Two small drives in a robot's left forearm move the wrist by rods. They need a cover against knocks and fingers. Datum: wrist roll axis; x outward, y back, z up the arm.

- The forearm's frame has flat sides at x ±21, each with an M3 thread at y -6.5, z 93. At its top, at z 139, is a round flange 55 mm across, under a sleeve of 60 mm, both centred on x 0, y 0.
- Drives, plugs, cranks and screw heads fill y -37.5 to 30.5. The lower crank's rod end reaches x 24.
- Below z 25 the frame's tongue, the rods and the hand's cable come out, between x -21 and 24 and y -20 and 29.
- One rod swings out on the inner side, near y 21, up to about z 65.
- It is slid on from below before the hand is fitted, and must come off for service.
- No load but handling. Dry rooms, 100 a year.

At 100 a year a mould won't pay, and the shape has openings on three sides. I sinter it from PA12 powder and paint it.

It is a box of 59 x 76 mm with 2 mm walls, from z 25 to 138.5, which leaves 0.5 mm under the flange. Inside, y runs from -40 to 32. That clears the plugs, and leaves 0.85 mm at the screw head on the lower crank: its rim, at x 20.75 and y 30.5, lies 6.15 mm from the centre of the back corner's 7 mm radius. With the back wall 1 mm further in, it would lie 7.06 mm from that centre, and so touch. Below z 63 the inner side steps in from x -32 to -23.5.

The floor has an opening of 46 x 51 mm for tongue, rods and cable. At the rounded outer corner that opening would leave a feather edge, so the wall is cut back there to z 33.5 and ends blunt. A slot 10 mm wide, up to z 70, lets the swinging rod out.

The sintered shell alone doesn't keep fingers out. One fits through the floor between the rods and reaches the lower crank, 48 mm up, which pushes its rod with up to 220 N (4 N m at 18 mm). At the top, one up to 16 mm thick gets in at the front corners, beside the flange. Stretch cloth would give way to a finger. So the cover has a sewn bellows of coated cloth with a wire ring in each fold, strapped round it above the slot, at z 73 to 88, and round the hand's wrist. With 10 mm of cloth from ring to ring, a finger dents it by 5 mm at most. It is sewn long enough for the wrist's whole swing and wide enough for the loop of the hand's cable, which stands out to y -62 with the hand straight, and has a hole for that cable at the hand. A strip of the same cloth, strapped tight round the forearm and the cover, closes the top, with a slit for the arm's cable at the back. For service the strip comes off, and the bellows is unstrapped from the cover and pushed down onto the hand.

Three 8 mm posts reach in from the walls to the frame, one on the outer side and two on the inner. The countersunk M3 screws pull on these posts and don't bend the thin sides.

The two screws at z 93 lie on one line, and alone they would leave only friction to keep the cover from turning about it. At 500 N a screw that is about 1.3 N m, so a push of 20 N at the foot, 68 mm below, would turn the cover onto the cranks' screw heads. Moving one of the two would only tilt the line. So the inner side has a third screw, 37 mm higher, which holds against that push with 37 N (20 N x 68 / 37). I ask the frame's designer for its thread: M3, 7 mm deep, in the inner flat side at y -6.5, z 130.

The model, in build123d, leaves out the bellows and the strip:

```python
"""Left forearm cover."""

import math
from build123d import *

X = Vector(1, 0, 0)
Y = Vector(0, 1, 0)
CUT, KEEP = Mode.SUBTRACT, Mode.INTERSECT
FAR = 400  # a cut that runs right through


def frame(at, z, x):
    return Location(Plane(origin=at, x_dir=x, z_dir=z))


WRIST_Z = 853
CLEAR = {2: 2.2, 2.5: 2.7, 3: 3.4, 4: 4.5, 5: 5.5, 6: 6.6}
SUNK_HEAD = 2.24  # ISO 10642 head diameter, in thread diameters
FOREARM_Z = 1061
FOREARM_SLEEVE = 67
FRAME_TOP = FOREARM_Z - FOREARM_SLEEVE - WRIST_Z
FRAME_FRONT = [(-21, FRAME_TOP), (-21, -7, 6), (7, -7, 6.9), (7, 7, 6.9), (-14, 7, 4.5), (-14, 50, 8), (21, 50, 12), (21, FRAME_TOP)]
COVER_FRONT = [(-32, FRAME_TOP), (-32, 68, 4), (-23.5, 63, 3), (-23.5, 25), (27, 25, 14), (27, FRAME_TOP)]
COVER_Y, COVER_WALL, COVER_CORNER, COVER_SCREW_AT, COVER_SLOT = (-42, 34), 2, 9, (-6.5, 93), (10, 90, 21)
COVER_THIRD_SCREW_AT = (-6.5, 130)  # on the inner side; keeps the cover from turning about the line through the other two
COVER_OPENING, COVER_LAND = (51, 3, 1.5, 4.5), 8.5  # in the underside: its length, corner and middle; how high its outer edge is cut back, so that the wall ends blunt


def outline(corners):
    """A face through corners (u, v); a third number is the corner's radius, or its chamfer if negative."""
    points = [Vector(*c[:2]) for c in corners]
    if sum(a.cross(b).Z for a, b in zip(points, points[1:] + points[:1])) < 0:
        return outline(corners[::-1])
    turns = []
    for k, corner in enumerate(corners):
        here, size = points[k], corner[2] if len(corner) > 2 else 0
        back, on = (points[k - 1] - here).normalized(), (points[(k + 1) % len(points)] - here).normalized()
        half = math.radians(back.get_angle(on)) / 2
        leg = size / math.tan(half) if size > 0 else -size
        middle = here + (back + on).normalized() * (size / math.sin(half) - size) if size > 0 else None
        turns.append((here + back * leg, middle, here + on * leg))
    return closed(turns)


def closed(turns):
    """Straight lines from turn to turn; a turn is (start, middle of its arc or None, end)."""
    edges = []
    for (start, middle, end), following in zip(turns, turns[1:] + turns[:1]):
        if (end - start).length > 1e-6:
            edges.append(Edge.make_line(start, end) if middle is None else Edge.make_three_point_arc(start, middle, end))
        if (following[0] - end).length > 1e-6:
            edges.append(Edge.make_line(end, following[0]))
    return Face(Wire(edges))


def disc(d, u=0, v=0):
    return Pos(u, v) * Face(Wire.make_circle(d / 2))


def pad(width, height, radius=0, u=0, v=0):
    return outline([(u + i * width / 2, v + k * height / 2, radius) for i, k in ((-1, -1), (1, -1), (1, 1), (-1, 1))])


def across(side_view, x0, x1, mode=Mode.ADD):
    extrude(Plane.YZ.offset(x0) * side_view, x1 - x0, dir=X, mode=mode)


def through(front_view, y0, y1, mode=Mode.ADD):
    extrude(Plane.XZ.offset(-y0) * front_view, y1 - y0, dir=Y, mode=mode)


def upward(plan, z0, z1, mode=Mode.ADD, place=Location()):
    extrude(place * Pos(0, 0, z0) * plan, z1 - z0, dir=Plane(place).z_dir, mode=mode)


def turned(profile, mode=Mode.ADD, places=(Location(),)):
    """Revolves corners (diameter, z) about the z axis of each place."""
    solid = Solid.revolve(Plane.XZ * outline([(c[0] / 2, *c[1:]) for c in profile]), 360, Axis.Z)
    add([place * solid for place in places], mode=mode)


def countersunk(places, m, depth):
    turned([(0, 0), (SUNK_HEAD * m, 0), (CLEAR[m], (CLEAR[m] - SUNK_HEAD * m) / 2), (CLEAR[m], -depth), (0, -depth)], CUT, places)


def cover_screw_places():
    inner, outer = COVER_FRONT[0][0], COVER_FRONT[-1][0]
    return [frame((x, *at), math.copysign(1, x) * X, Y) for x, at in ((inner, COVER_SCREW_AT), (outer, COVER_SCREW_AT), (inner, COVER_THIRD_SCREW_AT))]


(x0, top), (x1, _), (y0, y1) = COVER_FRONT[0], COVER_FRONT[-1], COVER_Y
half, bottom, (length, corner, _, middle) = FRAME_FRONT[-1][0], COVER_FRONT[3][1], COVER_OPENING
with BuildPart() as cover:
    upward(pad(x1 - x0, y1 - y0, COVER_CORNER, (x0 + x1) / 2, (y0 + y1) / 2), bottom, top - 2.5)
    through(outline(COVER_FRONT), -FAR, FAR, KEEP)
    with BuildPart(mode=CUT):
        upward(pad(x1 - x0 - 2 * COVER_WALL, y1 - y0 - 2 * COVER_WALL, COVER_CORNER - COVER_WALL, (x0 + x1) / 2, (y0 + y1) / 2), bottom, top)
        through(outline([(c[0] - math.copysign(COVER_WALL, c[0]), c[1] + COVER_WALL, *c[2:]) for c in COVER_FRONT]), -FAR, FAR, KEEP)
    upward(pad(2 * half + 4, *COVER_OPENING), bottom, bottom + 16, CUT)  # the tongue, the rods and the hand's cable leave here
    across(pad(length - 2 * corner, 2 * COVER_LAND, 0, middle, bottom), 0, FAR, CUT)
    across(pad(*COVER_SLOT[:2], 4, COVER_SLOT[2], bottom), -FAR, 0, CUT)  # the pitch rod swings out here
    for place in cover_screw_places():
        reach = abs(place.position.X) - half
        upward(disc(8), -reach, -1, place=place)
        countersunk([place], 3, reach)

result = cover.part
```
